- Closes the lower end of a prosthetic shank and joins it to the foot's coupling.
- Datum: the leg's axis at the shank's end; z up, toes -y.
- Shank: aluminium channel, 55 mm wide inside, walls 2.5, front wall's inner face at y = -27.5. Its open rear edges start at y = 32.4 and lean back 7.5 degrees going up. M5 screws come through the sides at y = 0, z = 5 and 15, and through the front at x = 0, z = 5.
- A rear cover is held by two M4 at x = ±8, 4.5 mm up the slope.
- Coupling below: dome 38 mm across, sunk M10 bolt on the axis, 3 mm locating pin at y = -14.
- Charging socket M8 x 1 at x = -20, y = 25; cable gland M8 at x = 20, y = 25.
- On top: two power resistors, 16 x 21 x 5, M3 screws at x = ±20.5, y = -18.5, 314 W together in bursts; one temperature probe, 3 x 6.
- Load: 1,130 N up, with 136 N m toward the front.
- 5 a year.

Weight, bending and heat all pass through this block, so it is milled from solid 7075, which is strong and conducts well.

A ledge 2.5 mm wide and 4 mm thick stands out at each side. The shank's side walls bear on it, so the wearer's weight doesn't hang on the screws. The body above fills the channel with 0.05 mm of play per side and makes the plate 14 mm thick. About the dome's edge, where the 1,130 N up works against the moment, toe-off pulls on the M10 bolt with (136 - 1,130 x 0.019) / 0.019 = 6.0 kN; under its countersink 8 mm of metal remain.

Two lugs, 8 mm thick and 13 wide, rise 10 mm higher for the upper side screws. That gives the joint height against tipping without a thicker plate.

The rear face is cut at 7.5 degrees, flush with the shank's edges, so the cover lies flat on both. The resistors sit on the flat top, with the probe's hole just behind one of them. Two pockets, 9 mm deep behind the lugs, save mass where little load passes.

The model, in build123d:

```python
"""Base block. The origin is on the knee axis, 266 above the shank's end: the brief's z = 0 is FRAME_END here."""

import math
from build123d import *

PITCH = {3: 0.5, 4: 0.7, 5: 0.8, 6: 1, 8: 1.25, 10: 1.5}
CLEAR = {3: 3.4, 4: 4.5, 5: 5.5, 6: 6.6, 10: 10.5}
SINK = 2.24  # countersink of ISO 10642, in diameters
LOCATING_PIN = 3
LOCATING_DEPTH = 4.5
WIDTH = 60
DEPTH = 80
WALL = 2.5
INSIDE = WIDTH / 2 - WALL  # width and wall are measured on each length of tube; what goes between the walls is cut to suit
FRONT = -30
CALF = FRONT + DEPTH
FRAME_END = -266
BRIDGE_LOW = -132
SLOPE = 7.5  # of the rear edge under the calf
HEEL_EDGE = CALF - (BRIDGE_LOW - FRAME_END) * math.tan(math.radians(SLOPE))
BASE_SCREW_Z = (-251, -261)
COVER_SCREW_X = 8
BASE_LOW, BASE_TOP, LUG_TOP = -270, -256, -246
LUG_THICK, LUG_WIDTH, BASE_PLAY = 8, 13, 0.05
FLANGE_FRONT = FRONT + WALL
PORT = (-20, 25)  # charging socket, clear of the foot's coupling at 7 degrees of tilt; the cable gland is its mirror image
PORT_THREAD = 8
GLAND_THREAD = 8
BASE_PIN_Y = -14
BASE_THREAD = 10
BASE_POCKET, BASE_POCKET_AT = (13, 11, 9), (18.5, 13.5)  # behind the lugs, where it carries little
RESISTOR_Y = -18.5
RESISTOR_HOLE = 15
RESISTOR_THREAD = 7
LEG_LENGTH = 5.5
PROBE_AT, PROBE_D, PROBE_LENGTH = (-14, -7.5), 3, 6  # the base's thermistor
BASE_HALF, BASE_REAR = INSIDE - BASE_PLAY, HEEL_EDGE + 3
COVER_SCREW_U = 4.5
REAR = Location(Plane((0, HEEL_EDGE, FRAME_END), x_dir=(-1, 0, 0), z_dir=(0, math.cos(math.radians(SLOPE)), -math.sin(math.radians(SLOPE)))))  # in the shank


def spot(point, outward):
    return Location(Plane(point, z_dir=outward))


def on_sides(x, y, z):
    return [spot((side * x, y, z), (side, 0, 0)) for side in (-1, 1)]


FRONT_SCREW = spot((0, FRONT, BASE_SCREW_Z[1]), (0, -1, 0))
COVER_HOLES = [REAR * Pos(x, COVER_SCREW_U, 0) for x in (-COVER_SCREW_X, COVER_SCREW_X)]
BASE_PIN = spot((0, BASE_PIN_Y, BASE_LOW), (0, 0, -1))
RESISTOR_PLACES = [Pos(side * LEG_LENGTH, RESISTOR_Y, BASE_TOP) * Rot(0, 0, -90 * side) for side in (-1, 1)]
RESISTOR_HOLES = [place * Pos(0, RESISTOR_HOLE) for place in RESISTOR_PLACES]
PROBE_HOLE = Pos(*PROBE_AT, BASE_TOP)


def corners(section):
    """The radius and z of each corner of a half section, with its chamfers cut."""
    points, out = [(c[0] / 2, c[1]) for c in section], []
    for k, corner in enumerate(section):
        (r, z), size = points[k], corner[2] if len(corner) > 2 else 0
        for r1, z1 in (points[k - 1], points[(k + 1) % len(points)]) if size else ():
            length = math.hypot(r1 - r, z1 - z)
            out.append((r + (r1 - r) * size / length, z + (z1 - z) * size / length))
        if not size:
            out.append((r, z))
    return out


def half_section(section):
    with BuildSketch(Plane.XZ) as sketch:
        Polygon(*corners(section), align=None)
    return sketch.sketch


def drill_point(d):
    return d / 2 / math.tan(math.radians(59))


def drilled(d, depth):
    """A blind hole from z = 0 down, with the drill's point."""
    with BuildPart() as hole:
        revolve(half_section(((0, -depth - drill_point(d)), (d, -depth), (d, 0), (0, 0))), Axis.Z)
    return hole.part


def tapped(d, depth, pitch=None):
    """A blind thread from z = 0 down; its core hole goes three pitches further."""
    pitch = pitch or PITCH[d]
    core, floor = d - pitch, -depth - 3 * pitch
    with BuildPart() as hole:
        revolve(half_section(((0, floor - drill_point(core)), (core, floor), (core, -depth), (d, -depth), (d, 0), (0, 0))), Axis.Z)
    return hole.part


def bore(d, depth, mouth=0):
    """A plain hole from z = 0 down; mouth: the diameter of its 90 degree countersink."""
    with BuildPart() as hole:
        revolve(half_section(((0, -depth), (d, -depth), *(((d, (d - mouth) / 2), (mouth, 0)) if mouth else ((d, 0),)), (0, 0))), Axis.Z)
    return hole.part


def base_plan(half, z):
    with BuildSketch(Plane.XY.offset(z)) as plan:
        Polygon((-half, FLANGE_FRONT), (half, FLANGE_FRONT), (half, BASE_REAR), (-half, BASE_REAR), align=None)
        fillet(plan.vertices().group_by(Axis.Y)[0], 2)
    return plan.sketch


def lug_plan(side):
    with BuildSketch(Plane.XY.offset(BASE_TOP)) as plan:
        with Locations((side * (BASE_HALF - LUG_THICK / 2), 0)):
            RectangleRounded(LUG_THICK, LUG_WIDTH, 1.5)
    return plan.sketch


with BuildPart() as base:
    extrude(base_plan(WIDTH / 2, BASE_LOW), amount=FRAME_END - BASE_LOW)  # the frame's end bears on this flange
    extrude(base_plan(BASE_HALF, FRAME_END), amount=BASE_TOP - FRAME_END)
    for side in (-1, 1):
        extrude(lug_plan(side), amount=LUG_TOP - BASE_TOP)
    split(bisect_by=Plane(REAR), keep=Keep.BOTTOM)
    with BuildSketch(Plane.XY.offset(BASE_TOP)):
        with Locations(*[(side * BASE_POCKET_AT[0], BASE_POCKET_AT[1]) for side in (-1, 1)]):
            RectangleRounded(*BASE_POCKET[:2], 5)
    extrude(amount=-BASE_POCKET[2], mode=Mode.SUBTRACT)
    with Locations(*on_sides(BASE_HALF, 0, BASE_SCREW_Z[0])):
        add(bore(5, LUG_THICK), mode=Mode.SUBTRACT)
    with Locations(*COVER_HOLES):
        add(tapped(4, BASE_THREAD), mode=Mode.SUBTRACT)
    with Locations(*on_sides(BASE_HALF, 0, BASE_SCREW_Z[1]), FRONT_SCREW * Pos(0, 0, -WALL)):
        add(tapped(5, BASE_THREAD - 1), mode=Mode.SUBTRACT)
    with Locations((0, 0, BASE_TOP)):
        add(bore(CLEAR[10], BASE_TOP - BASE_LOW, 10 * SINK), mode=Mode.SUBTRACT)
    for x, d in ((PORT[0], PORT_THREAD), (-PORT[0], GLAND_THREAD)):
        with Locations((x, PORT[1], BASE_TOP)):
            add(bore(d, BASE_TOP - BASE_LOW), mode=Mode.SUBTRACT)
    with Locations(*RESISTOR_HOLES):
        add(tapped(3, RESISTOR_THREAD), mode=Mode.SUBTRACT)
    with Locations(PROBE_HOLE):
        add(drilled(PROBE_D + 0.1, PROBE_LENGTH), mode=Mode.SUBTRACT)
    with Locations(BASE_PIN):
        add(drilled(LOCATING_PIN, LOCATING_DEPTH), mode=Mode.SUBTRACT)

result = base.part
```
